On each rotor unit of a tricopter a servo is carried beside a wooden stub. Its mounting lugs are clipped off to save room, so this part has to hold it by its case. The servo must be quick to replace at the field.

Datum: the stub's centre line.

- Stub: 12 mm square, undrilled here; 18 mm of its length is free.
- Servo case: 32.5 × 17.2 mm in section, 28 mm deep along the stub, centred on the stub's middle plane. Its near side is 10.5 mm from the datum, its far side 43.
- A separate cover, made to this part's outline, closes one side. It lies on the servo's face, 8.6 mm from the middle plane, and has a pad that reaches the stub.
- The servo can stall at 0.54 N m about an axis parallel to the stub.
- 60 a year; storage at 60 °C.

Without lugs, the servo must be gripped on all four sides, and so must the stub. I lay both in channels of one printed ABS body, open toward the cover: 12.2 mm for the stub and 32.7 for the servo.

The body stops 0.4 mm short of the cover. Two cable ties, one round the stub and one round the servo, can then squeeze cover, servo and stub together instead of closing plastic on plastic. Cutting the ties frees the servo, and the stub needs no hole. The ties run through slots right beside each channel, so they pull close to what they hold.

The body is 18 mm long on the stub, which leaves 10 mm of the case free. Its back is 3 mm thick behind the servo. The far end tapers to 14 mm and is pocketed to save weight. It prints on its back, channels up, without supports.

CAD program (OpenSCAD, mm):

```openscad
// Servo clamp. Channels for stub and servo; it stands short of its cover, so that the ties squeeze both.

$fn = 96;

STICK = 12;
SOCKET = STICK + 0.2;
TIE_W = 3.6;
SLOT_T = 1.6;
WALL = 1.8;  // round the pockets that lighten the prints
PLATE_T = 3;
GRIP_GAP = 0.4;
STUB_DROP = 19;
MIDI = [32.5, 17.2, 28, 8.5];  // servo case: length, width, depth, output from its end
SERVO_GAP = STUB_DROP - MIDI[3];  // from the stub's middle to the case
CLAMP_L = 18;
CLAMP_END = 14;
CLAMP_TOP = 13;
CLAMP_BOTTOM = 56;
CLAMP_FACE = MIDI[1] / 2 + PLATE_T;
SERVO_MIDDLE = -SERVO_GAP - MIDI[0] / 2;
eps = 0.1;

// Rounded pocket that lightens a print, upwards from z = 0.
module pocket(wide, high, depth, radius = 1.5) {
    linear_extrude(depth)
        offset(r = radius)
            square([wide - 2 * radius, high - 2 * radius], center = true);
}

module tie_slot() {
    hull()
        for (s = [-1, 1])
            translate([s * (TIE_W + 0.2) / 2, 0])
                circle(d = SLOT_T);
}

// Arched head and tapered tail with rounded corners.
module clamp_outline() {
    half = CLAMP_L / 2;
    waist = SERVO_MIDDLE;
    rise = 2;
    arch_r = (half * half + rise * rise) / (2 * rise);
    arch_a = asin(half / arch_r);
    steps = 24;
    corner_r = 3;
    taper = atan((half - CLAMP_END / 2) / (waist + CLAMP_BOTTOM));
    corner_x = CLAMP_END / 2 - corner_r / tan(45 + taper / 2);

    hull() {
        polygon(concat(
            [[half, waist], [-half, waist]],
            [for (i = [-steps:steps])
                let (a = arch_a * i / steps)
                [arch_r * sin(a), CLAMP_TOP - arch_r + arch_r * cos(a)]]
        ));
        for (s = [-1, 1])
            translate([s * corner_x, corner_r - CLAMP_BOTTOM])
                circle(r = corner_r);
    }
}

// Round the stub's middle: an arched head, a tapered tail, and the slots for the ties.
module clamp_section() {
    difference() {
        clamp_outline();
        for (channel = [[0, STICK], [SERVO_MIDDLE, MIDI[0]]], s = [1, -1])
            translate([0, channel[0] + s * (channel[1] + SLOT_T) / 2])
                tie_slot();
        translate([0, 6 - CLAMP_BOTTOM])
            square([7, 3], center = true);
    }
}

// Channel across the clamp, open at the top.
module channel(middle, span, bottom) {
    translate([-CLAMP_L / 2 - eps, middle - span / 2, bottom])
        cube([CLAMP_L + 2 * eps, span, MIDI[1]]);
}

difference() {
    translate([0, 0, -CLAMP_FACE])
        linear_extrude(CLAMP_FACE + MIDI[1] / 2 - GRIP_GAP)
            clamp_section();
    channel(0, SOCKET, -STICK / 2);
    channel(SERVO_MIDDLE, MIDI[0] + 0.2, -MIDI[1] / 2);
    translate([0, 5.8 - CLAMP_BOTTOM, WALL - CLAMP_FACE])
        pocket(CLAMP_END - 2 * WALL, 8, 2 * CLAMP_FACE);
}
```
